A short shaft joins a servo's output gear to its position sensor. Heights count from the top of the nylon deck that it passes through, in a bore of 1.23 mm, 1.1 mm long.

Below, the sensor's rotor has a D hole for a 1.2 mm shaft with 0.95 mm over the flat; it can take the shaft between −1.3 and −5.1 mm. Above, the output gear has a similar socket from 5.25 to 8.1 mm, round at first and flatted over its last 1.6 mm. The gear bottoms on the shaft. Its socket is 0.01 mm tight, with two crush ribs 0.06 mm high on the flat; the flat of the rotor's hole is a sprung tongue that presses on the shaft's by 0.03 mm. Both flats face the same way, and lost motion between them spoils the steering.

In between, a gear with a 1.23 mm bore idles on the shaft. Its underside must be carried at 1.3 mm, and pushes on the output must end on the deck. From 0.2 to 1.0 mm, the teeth of a wheel on the next axle pass 1.19 mm from the shaft's axis. A stall puts 18 N sideways on the shaft at the deck. Greased; 200,000 a year.

From the middle of the deck to the output gear's socket is a lever of 5.8 mm. 18 N there bends a 1.2 mm shaft with 104 N·mm, or about 620 MPa. So it must be hardened: boron steel wire, cold headed, then hardened and tempered to class 10.9, which yields at about 940 MPa. Heading upsets the collar from the wire, where turning would waste most of a thicker bar.

The collar is 2.1 mm across, which clears the wheel beside it by 0.14 mm, and 1.25 mm high. It stands on the deck with 0.05 mm of float and carries the idling gear. Its faces and the upper tip are ground to ±0.02 mm, since they set the end float of both gears.

The flats are 2.6 mm long below and 1.6 mm above. Each is only 0.49 mm from middle to edge, so 0.01 mm of play would let it turn by 1.2° each way. Grinding alone can't remove that play, so the rotor's tongue and the gear's crush ribs press on the flats. These are ground in line to ±0.01 mm to keep that press even. Chamfered ends ease both fits.

CAD program (build123d, mm):

```python
"""Sensor shaft. Its collar stands on the deck and carries the centre gear. Two flats in line key the output gear to the potentiometer. Origin: the collar's underside."""

from collections import namedtuple
from build123d import *

UPPER_SEAM = 15.7
SMALL_LEAD_IN = 0.12
STEP_H = 0.5
Stage = namedtuple("Stage", "module pinion wheel angle shift short face")  # shift: + on the pinion, - on the wheel; short: off the pinion's tips, in modules
STAGES = [
    Stage(0.2, 9, 47, 20, 0.45, 0.08, 0.8),
    Stage(0.25, 9, 39, 25, 0.35, 0.11, 1.1),  # the larger pressure angle gives broader roots
    Stage(0.3, 10, 30, 25, 0.3, 0.05, 2.1),
    Stage(0.4, 7, 23, 25, 0.3, 0.12, 3.4),
]
END_FLOAT, WHEEL_GAP = 0.05, 0.35  # at each thrust face, and between wheels that overlap
DECK_TOP = UPPER_SEAM + STEP_H
PIN_COLLAR_H = 0.15
BOTTOM_GEAR_Z = DECK_TOP + PIN_COLLAR_H + END_FLOAT
CENTRE_GEAR_Z = BOTTOM_GEAR_Z + STAGES[0].face + WHEEL_GAP
TOP_GEAR_Z = CENTRE_GEAR_Z + STAGES[1].face + WHEEL_GAP
OUTPUT_GEAR_Z = TOP_GEAR_Z + STAGES[2].face + WHEEL_GAP
SHAFT_D, SHAFT_FLAT, SHAFT_BELOW = 1.2, 0.95, 3.8  # the flat is measured from the shaft's back
ROTOR_FLAT_L, GEAR_FLAT_L, SOCKET_L = 2.6, 1.6, 2.85
SHAFT_COLLAR_D = 2.1
SHAFT_COLLAR_EDGE = 0.05
SHAFT_Z = DECK_TOP + END_FLOAT
SHAFT_COLLAR_H, SHAFT_ABOVE = CENTRE_GEAR_Z - END_FLOAT - SHAFT_Z, OUTPUT_GEAR_Z + SOCKET_L - SHAFT_Z
SHAFT_FLATS = [(-SHAFT_BELOW, ROTOR_FLAT_L), (SHAFT_ABOVE - GEAR_FLAT_L, GEAR_FLAT_L)]  # where each starts, and its length
UP = (Align.CENTER, Align.CENTER, Align.MIN)


def top_edges(part):
    return part.edges().group_by(Axis.Z)[-1]


def bottom_edges(part):
    return part.edges().group_by(Axis.Z)[0]


with BuildPart() as shaft:
    Cylinder(SHAFT_COLLAR_D / 2, SHAFT_COLLAR_H, align=UP)
    chamfer(top_edges(shaft) + bottom_edges(shaft), SHAFT_COLLAR_EDGE)
    with Locations((0, 0, -SHAFT_BELOW)):
        Cylinder(SHAFT_D / 2, SHAFT_BELOW + SHAFT_ABOVE, align=UP)
    chamfer(top_edges(shaft) + bottom_edges(shaft), SMALL_LEAD_IN)
    for start, length in SHAFT_FLATS:
        with Locations((SHAFT_FLAT - SHAFT_D / 2, 0, start)):
            Box(SHAFT_D, SHAFT_D, length, align=(Align.MIN, Align.CENTER, Align.MIN), mode=Mode.SUBTRACT)

result = shaft.part
```
